Design the sun gear of a joint's output stage, which also connects it to the first stage's carrier. It has 36 teeth, module 0.5, 20°, thinned by 0.02 mm, and passes 10.3 N m to three planets 15 mm from the axis, in both directions, at up to 1,730 rpm.

From the carrier's rear face as zero, the planets run from 6.5 to 14.5, and a hardened thrust washer (11 x 17) lies at 14.6, on a 10.9 mm collar that reaches back to 14.3. The carrier is a steel disc, 3.5 mm thick. Its bore has 36 tooth spaces of the same module, each 0.01 mm narrower than the gear's teeth, 18.18 mm across their bottoms and 17 across the tips between them.

A bearing of 8 x 12 x 3.5 sits inside the gear from 0 to 3.5 and centres it. The shaft in that bearing ends at 3.8, and a 5.4 mm tube runs right through. Grease, and 5,000 a year.

A mesh carries 10.32 / (3 x 0.009) = 382 N, or about 260 MPa at the tooth root over the 7.9 mm in contact. That suits 16MnCr5, hobbed and case-hardened.

One hobbing cut runs the full 14.4 mm, so the gear and its connection to the carrier share the same teeth. Over the first 3.5 mm the tips are ground down to 18.2 mm. This part presses into the carrier's bore, and the full-height teeth behind it form the shoulder that stops it.

The rear bore is 12.04 mm, 3.5 deep, so the bearing is bonded in and stays free when the carrier squeezes the gear. Ahead of it the bore is 11 mm, which gives the bearing a shoulder and clears the tube and the washer's collar. The thinnest wall under the teeth is 2.35 mm. The front face ends 0.2 mm short of the washer, which leaves the gear its end play.

The model, in CadQuery:

```python
"""Second sun."""

from math import acos, cos, degrees, dist, pi, radians, sin, tan
import cadquery as cq

LENGTH = 60
PIN_OUT = 3
FACE_Z = LENGTH - PIN_OUT
EDGE = 0.3  # lead-in chamfer
BOND = 0.04
AIR = 0.3  # between pieces that pass each other
PILOT_BEARING = (8, 12, 3.5, 9.4, 9.8)  # MR128
PILOT_SEAT_D = PILOT_BEARING[1] + BOND
NIP = 0.1  # the joint's output bearing reaches this far behind the output flange's back
MODULE, PRESSURE_ANGLE, BACKLASH = 0.5, 20, 0.04
SUN2_TEETH = 36
WASHER_T = 0.3
SUN_PLAY = 0.2
TOOTH_EDGE = 0.15
FLANGE_T = 8
HUB_Z = FACE_Z - FLANGE_T
BEARING_Z = HUB_Z - NIP
CARRIER2_H = 11
CARRIER2_Z = BEARING_Z - CARRIER2_H
CARRIER1_T = 3.5
CARRIER1_Z = CARRIER2_Z - AIR - CARRIER1_T
SUN2_L = HUB_Z - WASHER_T - SUN_PLAY - CARRIER1_Z
SUN2_BORE = 11
SPLINE_D = 18.2


def polar(r, angle):
    return r * cos(radians(angle)), r * sin(radians(angle))


def chamfered(profile):
    """The profile as (radius, z) points, each chamfer as two."""
    corners, points = [(c[0] / 2, c[1]) for c in profile], []
    for k, here in enumerate(corners):
        if len(profile[k]) == 2:
            points.append(here)
            continue
        for other in (corners[k - 1], corners[(k + 1) % len(corners)]):
            share = profile[k][2] / dist(here, other)
            points.append(tuple(a + (b - a) * share for a, b in zip(here, other)))
    return points


def tip_d(teeth):
    return MODULE * (teeth + 2)


def tooth_points(teeth, thicker, addendum, steps=2):
    """Each tooth's two flanks, counter-clockwise from foot to foot; the first tooth lies on +x."""
    pitch = MODULE * teeth / 2
    base, foot, tip = pitch * cos(radians(PRESSURE_ANGLE)), pitch - 1.05 * MODULE, pitch + addendum * MODULE

    def involute(r):
        roll = acos(base / r)
        return tan(roll) - roll

    radii = [foot + (tip - foot) * k / steps for k in range(steps + 1)]
    flank = [(r, degrees((pi * MODULE / 2 + thicker) / (2 * pitch) + involute(pitch) - involute(r))) for r in radii]
    return [([polar(r, k * 360 / teeth - a) for r, a in flank], [polar(r, k * 360 / teeth + a) for r, a in flank[::-1]]) for k in range(teeth)]


def gear(teeth, thicker=-BACKLASH / 2, addendum=1, dedendum=1.25):
    """Outline of an involute spur gear with round roots."""
    flanks = tooth_points(teeth, thicker, addendum)
    outline = cq.Workplane("XY").moveTo(*flanks[0][0][0])
    for k, (up, down) in enumerate(flanks):
        outline = (
            outline.threePointArc(up[1], up[2])
            .threePointArc(polar(MODULE * (teeth / 2 + addendum), k * 360 / teeth), down[0])
            .threePointArc(down[1], down[2])
            .threePointArc(polar(MODULE * (teeth / 2 - dedendum), (k + 0.5) * 360 / teeth), flanks[(k + 1) % teeth][0][0])
        )
    return outline.close()


SUN2 = [(PILOT_SEAT_D, 0, EDGE), (SPLINE_D, 0, EDGE), (SPLINE_D, CARRIER1_T), (tip_d(SUN2_TEETH), CARRIER1_T), (tip_d(SUN2_TEETH), SUN2_L, TOOTH_EDGE),
        (SUN2_BORE, SUN2_L, EDGE), (SUN2_BORE, PILOT_BEARING[2]), (PILOT_SEAT_D, PILOT_BEARING[2])]

blank = cq.Workplane("XZ").polyline(chamfered(SUN2)).close().revolve(360, (0, 0, 0), (0, 1, 0))

result = blank.intersect(gear(SUN2_TEETH, addendum=1.1).extrude(SUN2_L))
```
